- Gives a cast-iron rotary table a Morse 3 socket that centres and arbors can enter thousands of times.
- Datum: the table's work face. The table has a bore 40 mm across to 8 mm deep, then 30 H5 right through, 93.5 mm in all.
- The socket is 23.825 mm across at the work face and narrows by 0.0502 mm per mm (DIN 228). The shank is 81 mm long.
- Shanks are drawn in or knocked out from behind.
- It must stay flush, and must not creep or turn in the table.
- Coolant and fine chips.
- 400 a year.

Repeated use would score a socket cut in cast iron, so this one is hardened 100Cr6, turned from bar and then ground on seat and taper.

The shank needs 81 mm and I make the sleeve 84 mm long. The taper runs 76 mm deep to a 20 mm bore, which clears the shank's small end and lets a drawbar or drift through.

The seat is 30.025 mm, a light press in the table's bore. A heavier one would squeeze the finished taper, as the wall beside the head is only about 3 mm. A head 39.7 mm across and 8 mm thick stops the sleeve flush with the face and thickens the wall at the mouth, where tools knock against it. Its rim stays free of the 40 mm bore, so only the seat centres it.

Under the head, a groove 2 mm wide and 0.3 mm deep lets the grinding wheel run out.

CAD program (FreeCAD, mm):

```python
"""Centre sleeve."""

import FreeCAD as App
import Part
from FreeCAD import Vector

EDGE = 0.5
CENTRE_TIGHT = 0.025
SOCKET_D, SOCKET_TAPER, SOCKET_BORE = 23.825, 0.0502, 20  # Morse 3, DIN 228
CENTRE_HEAD_D = 40
CENTRE_HEAD_L, CENTRE_D, CENTRE_L = 8, 30, 84

TAPER_L = (SOCKET_D - SOCKET_BORE) / SOCKET_TAPER
RELIEF_D, RELIEF_L = CENTRE_D - 0.6, 2  # run-out for the grinding wheel

# Ground before it goes into the table, and so only a light press fit
seat_r = (CENTRE_D + CENTRE_TIGHT) / 2
head_r = (CENTRE_HEAD_D - 0.3) / 2

# (r, z) outline, up the outside and back down the socket
outline = [
    (seat_r - EDGE, -CENTRE_L),
    (seat_r, -CENTRE_L + EDGE),
    (seat_r, -CENTRE_HEAD_L - RELIEF_L),
    (RELIEF_D / 2, -CENTRE_HEAD_L - RELIEF_L),
    (RELIEF_D / 2, -CENTRE_HEAD_L),
    (head_r - EDGE, -CENTRE_HEAD_L),
    (head_r, -CENTRE_HEAD_L + EDGE),
    (head_r, -EDGE),
    (head_r - EDGE, 0),
    (SOCKET_D / 2, 0),
    (SOCKET_BORE / 2, -TAPER_L),
    (SOCKET_BORE / 2, -CENTRE_L),
]
points = [Vector(r, 0, z) for r, z in outline]
section = Part.Face(Part.makePolygon(points + points[:1]))

result = section.revolve(Vector(0, 0, 0), Vector(0, 0, 1), 360)
Part.show(result)
```
